One hundred cabinets a year need a lid over their mains and vacuum equipment, flush with the frame and without openings, since air passes through other panels and nothing dropped on top may reach live parts. The frame's opening is 540 mm wide and 340 deep; counted from its middle and from the frame's top, two steel ledges, 1.5 mm down, run along the left and right sides from ±250 to ±270 mm, end at ±164 mm in depth, and have M3 threads at ±255 mm across and ±155 mm in depth. Front and rear edges have no ledge; a stay crosses the opening from front to rear with its upper edge 14 mm down, an earth tab with an 8 mm foot is welded underneath, 190 mm to the right and 110 mm forward, and the lid is removed for service with ordinary tools.

The lid is laser cut from 1.5 mm steel DC01, folded and powder coated. That thickness equals the ledges' depth, so it comes flush, and the steel takes the welded earth tab. At 538 × 338 mm it leaves a gap of 1 mm all round in the opening.

Only the left and right edges rest on ledges. The front and rear ones span 500 mm freely, where flat sheet would sag and rattle, so both are folded down by 12 mm. The stay lies 14 mm down, and the folds pass 2 mm above it. The side edges stay flat, as a fold there would foul the ledges.

Four M3 screws hold it. Their holes are 3.8 mm, which lets each thread be 0.4 mm out of place in any direction, as ledges in a welded frame may be. Nothing else is cut into the sheet, so the top stays closed.

CAD program (CadQuery, mm):

```python
"""Top cover."""

import cadquery as cq

BOTH = (-1, 1)
M3 = 3
LOOSE = {M3: 3.8}  # where a bend or a weld lies between the holes
WIDTH = 600
DEPTH = 400
TUBE = 30
OPEN_W = WIDTH - 2 * TUBE
OPEN_D = DEPTH - 2 * TUBE
SHEET, PANEL_GAP = 1.5, 1
PANEL_LIP = 12
TOP_SCREW_X, TOP_SCREW_Y = 255, 155


def corners(w, h):
    return [(i * w / 2, j * h / 2) for i in BOTH for j in BOTH]


def rounded_block(w, d, h, r):
    """A block standing on z = -PANEL_LIP, its upper edges along x rounded."""
    return (
        cq.Workplane("XY", origin=(0, 0, -PANEL_LIP))
        .box(w, d, h, centered=(True, True, False))
        .edges("|X and >Z")
        .fillet(r)
    )


def panel(opening_w, opening_h):
    """A panel for that opening in the frame: its face on z = 0, its front and rear edges folded down."""
    w, h = opening_w - 2 * PANEL_GAP, opening_h - 2 * PANEL_GAP
    outside = rounded_block(w, h, PANEL_LIP, 2 * SHEET)
    inside = rounded_block(w, h - 2 * SHEET, PANEL_LIP - SHEET, SHEET)
    return outside.cut(inside)


def make_top_cover():
    return (
        panel(OPEN_W, OPEN_D)
        .faces(">Z")
        .workplane(origin=(0, 0, 0))
        .pushPoints(corners(2 * TOP_SCREW_X, 2 * TOP_SCREW_Y))
        .hole(LOOSE[M3])
    )


result = make_top_cover()
```
